- Supports the head of a seated aircraft occupant. Two per aircraft, 10,000 a year.
- It is fixed to a flat upright aluminium bulkhead behind the seat. Heights run from the shoulder straps' anchor bolts in that bulkhead.
- Head centre: 100 mm above the bolts.
- The seat back leans 18°. Its front surface, carried on upward, passes 81 mm ahead of the bulkhead at head height.
- Steel strap plates reach 15 mm above the bolts and must stay free; the roof's underside is at 252 mm.
- Load: a head of about 5 kg leaning back, many times a day.
- It is wiped clean and has no separate cover.

The head should meet the pad before it tips back past the line of the seat. At head height that line is 81 mm from the bulkhead, so the pad is 110 mm deep and stands 29 mm ahead of it.

It is 230 mm wide, which leaves room to turn the head, and 150 mm high. Centred 100 mm above the bolts, it covers 25 to 175 mm: clear of the strap plates by 10 mm and of the roof by 77 mm.

Self-skinning foam, moulded in one shot, gives padding and a wipeable surface together, with no cover to sew. Plain polyurethane foam burns fast and gives off toxic smoke, so for this closed cabin the pad is moulded in a flame-retardant grade, which goes out by itself once the flame is taken away. It still smokes while a flame is held to it. The order names the grade and asks for a burn test report on the foam with its skin. The sides taper 5° to leave the mould. The front edges are rounded to 28 mm and the corners to 50 mm, so no edge presses on the neck. The back is flat and plain, for bonding straight to the bulkhead.

The model, in build123d:

```python
"""Headrest, of flame-retardant self-skinning polyurethane foam. The origin is the middle of its back, on the bulkhead, 100 mm above the strap bolts; x runs across, y up and z forward."""

import math
from build123d import *

SEAT_W = 420
HEADREST = (230, 150, 110)


def sin(angle):
    return math.sin(math.radians(angle))


def tan(angle):
    return math.tan(math.radians(angle))


def corners_of(points):
    """Each corner (x, y[, radius]) with the directions toward the corners before and after it."""
    spots = [Vector(p[0], p[1]) for p in points]
    for k, (p, spot) in enumerate(zip(points, spots)):
        yield spot, (spots[k - 1] - spot).normalized(), (spots[(k + 1) % len(spots)] - spot).normalized(), p[2] if len(p) > 2 else 0


def winding(points):
    return math.copysign(1, sum(a[0] * b[1] - a[1] * b[0] for a, b in zip(points, [*points[1:], points[0]])))


def profile(points, plane=Plane.XY):
    """A sketch through corners (x, y[, radius]); it faces along the plane's normal."""
    runs = []
    for spot, back, on, radius in corners_of(points[::int(winding(points))]):
        half = back.get_angle(on) / 2
        runs.append([spot + back * (radius / tan(half)), spot + (back + on).normalized() * (radius / sin(half) - radius), spot + on * (radius / tan(half))] if radius else [spot])
    edges = []
    for run, following in zip(runs, [*runs[1:], runs[0]]):
        if len(run) == 3:
            edges.append(Edge.make_three_point_arc(*map(plane.from_local_coords, run)))
        if (following[0] - run[-1]).length > 1e-6:
            edges.append(Edge.make_line(plane.from_local_coords(run[-1]), plane.from_local_coords(following[0])))
    return Face(Wire(edges))


def oblong(x0, x1, y0, y1, radius=0):
    return [(x0, y0, radius), (x1, y0, radius), (x1, y1, radius), (x0, y1, radius)]


def centred(length, width, radius=0):
    return oblong(-length / 2, length / 2, -width / 2, width / 2, radius)


outline = centred(*HEADREST[:2], 50)
thickness = HEADREST[2]
seams = ()

with BuildPart() as pad:
    extrude(profile(outline), thickness, taper=5)
    fillet(pad.edges().group_by(Axis.Z)[-1], 28)
    for y in seams:
        extrude(profile([(y - 14, thickness + 1), (y, thickness - 12, 4), (y + 14, thickness + 1)], Plane.YZ), SEAT_W, both=True, mode=Mode.SUBTRACT)

result = pad.part
```
